Body of the electrical cabinet behind our bench machine. Two end plates are welded in, and a door closes the rear.

Room on the base: 490 mm wide, 180 mm deep. Datum: lower left corner of the front wall, x right, y rearward, z up.
- Front wall, M4 screws: air set at x 149 and 203, z 178 and 246; valves at (370, 120) and (406, 198); mounting rail at z 100, x 109, 220, 449; earth stud at (23, 84).
- Leads enter at z 30, every 35 mm from x 90 to 300: M12 glands in the first and sixth, M16 in the third, 16 mm grommets in the rest.
- Floor: M5 screws from below at x 35 and 437, y 25 and 143; a circuit board on standoffs at x 265 and 335, y 105 and 155.

Rail units are up to 110 mm high and 96 mm deep. It weighs 10 kg filled. Hands reach in during wiring. Five a year.

Floor, front wall and top can be one sheet with two bends, which leaves no seam on the side where air and water lines run. At five a year, laser and brake need no tools of their own.

The body is 472 mm wide, 168 deep and 288 high. That fits the base, leaves 70 mm behind the deepest rail unit for wiring, and puts the air set above the rail.

Steel DC01 of 1.5 mm weighs about 3.5 kg, welds to the ends and takes the wall's 3 kg or so of air gear and rail units. Everything screwed to the front wall has plain 4.5 mm holes; the leads have 12.2 and 16.2 mm holes for glands and 16 mm ones for grommets.

The floor is screwed from below, where no nut can be held once the cabinet is full, so its four 6.4 mm holes take pressed-in M5 nuts. Four of 4.2 mm take the board's standoffs. Open edges are rounded to 0.3 mm for the hands that wire it.

The model, in CadQuery:

```python
"""Cabinet."""

import cadquery as cq

CLEARANCE = {3: 3.4, 4: 4.5, 5: 5.5, 6: 6.6, 8: 9}
EDGE = 0.3
CABINET_W = 472
CABINET_D = 168
CABINET_H = 288
CABINET_T = 1.5
CABINET_SCREWS = [(x, y) for x in (35, CABINET_W - 35) for y in (25, CABINET_D - 25)]
RAIL_Z = 100
RAIL_SCREWS = (109, 220, CABINET_W - 23)
EARTH = (23, 84)
ENTRIES, GLANDS = [(90 + 35 * k, 30) for k in range(7)], {0: 12, 2: 16, 5: 12}  # the leads that can be pulled have glands
GROMMETS = [at for k, at in enumerate(ENTRIES) if k not in GLANDS]
AIR_SET = (176, 212)
AIR_PITCH = 54
AIR_SCREWS = [(x * AIR_PITCH / 2, z) for x in (-1, 1) for z in (-34, 34)]
MANIFOLD = (388, 96)
MANIFOLD_SCREWS = [(-18, 24), (18, 102)]
BOARD = (300, 130)
BOARD_L = 80
BOARD_W = 60
BOARD_HOLES = [(x * (BOARD_L / 2 - 5), y * (BOARD_W / 2 - 5)) for x in (-1, 1) for y in (-1, 1)]

WALL_SCREWS = [(AIR_SET[0] + x, AIR_SET[1] + z) for x, z in AIR_SCREWS] + [(x, RAIL_Z) for x in RAIL_SCREWS] + [EARTH]
WALL_HOLES = WALL_SCREWS + [(MANIFOLD[0] + x, MANIFOLD[1] + z) for x, z in MANIFOLD_SCREWS]
STANDOFFS = [(BOARD[0] + x, BOARD[1] + y) for x, y in BOARD_HOLES]
GROMMET_HOLE, STANDOFF_HOLE = 16, 4.2
CLINCH = {3: (4.2, 6.3, 1.5), 5: (6.4, 8.7, 2)}  # hole, body, height


def drilled(body, plane, points, d, depth):
    """The body with holes through the sheet that lies on the plane."""
    return body.cut(cq.Workplane(plane).pushPoints(points).circle(d / 2).extrude(depth))


t = CABINET_T
inside = (
    cq.Workplane("XY", origin=(0, t, t))
    .box(CABINET_W, CABINET_D - t, CABINET_H - 2 * t, centered=False)
    .edges("|X and <Y")
    .fillet(t)
)
p = (
    cq.Workplane("XY")
    .box(CABINET_W, CABINET_D, CABINET_H, centered=False)
    .edges("|X and <Y")
    .fillet(2 * t)
    .cut(inside)
)

# Sheet that is too limp for tumbler and vise has its edges brushed round by hand
p = p.edges("(<X or >X or >Y) and (not (|Z and >Y))").fillet(EDGE)

# the XZ plane faces -y, so the wall is drilled with a negative depth
p = drilled(p, "XZ", WALL_HOLES, CLEARANCE[4], -t)
p = drilled(p, "XZ", GROMMETS, GROMMET_HOLE, -t)
for k, size in GLANDS.items():
    p = drilled(p, "XZ", [ENTRIES[k]], size + 0.2, -t)
p = drilled(p, "XY", CABINET_SCREWS, CLINCH[5][0], t)
p = drilled(p, "XY", STANDOFFS, STANDOFF_HOLE, t)

result = p
```
